Two brackets per router, 80 a year, brace a horizontal top plate against the vertical carriage plate below it, because a ball screw hangs from the top plate and can pull or push with 9 kN. From the screw's midplane, the carriage plate's front and the top plate's underside, the screw's axis is 28 mm forward, in a bearing housing 76 mm across and 32 mm deep; each bracket is centred 57 mm to one side, where M8 clearance holes wait 13 and 39 mm forward in the top plate, and 35 and 80 mm down in the carriage plate. A stop block begins 103 mm down, a cable port 69 mm out, and the top plate's front edge, 74 mm forward at the screw, slants back to 53 mm forward at the brackets' outer faces.

Each knee takes 4.5 kN on a line 28 mm from the carriage plate, a moment of 126 N m. A solid block of 6061, 20 x 50 x 95 mm, carries that without a weld that could pull the corner out of square.

The top screws straddle the thrust line, so neither works alone. At the back, the upper screw has 60 mm of lever to the knee's lower edge and sees about 2.0 kN. All four threads are M8 and 20 mm deep, two and a half diameters, as aluminium threads need it.

The 95 mm height stays 8 mm above the stop block, and the 20 mm width leaves 9 mm to the bearing housing. Only the back and top matter for squareness, so they are milled in one set-up.

The model, in build123d:

```python
"""Knee. Its back, at y = 0, lies on the carriage plate, and its top, at z = 0, under the top plate."""

from build123d import *

DOWN = (0, 0, -1)
FRONT = (0, -1, 0)
ON_FLOOR = (Align.CENTER, Align.CENTER, Align.MIN)
PITCH = {4: 0.7, 5: 0.8, 6: 1, 8: 1.25, 16: 2}
KNEE_T = 20
KNEE_D = 50
KNEE_H = 95
KNEE_TOP_SCREWS, KNEE_REAR_SCREWS = (13, 39), (35, 80)  # from a knee's back, and from its top


def aim(point, z, x=None):
    """A place with its z axis, and if it matters its x axis, along given directions."""
    return Plane(origin=point, z_dir=z, x_dir=x).location


def drill(diameter, depth, way, points):
    """Round holes from the given points along one direction, in the part that is being built."""
    with Locations(*[aim(p, way) for p in points]):
        Cylinder(diameter / 2, depth, align=ON_FLOOR, mode=Mode.SUBTRACT)


def tap_blind(size, depth, way, points):
    """Blind threads, with the core hole three pitches deeper."""
    drill(size, depth, way, points)
    drill(size - PITCH[size], depth + 3 * PITCH[size], way, points)


with BuildPart() as knee:
    Box(KNEE_T, KNEE_D, KNEE_H, align=(Align.CENTER, Align.MAX, Align.MAX))
    tap_blind(8, 20, DOWN, [(0, -y, 0) for y in KNEE_TOP_SCREWS])
    tap_blind(8, 20, FRONT, [(0, 0, -z) for z in KNEE_REAR_SCREWS])

result = knee.part
```
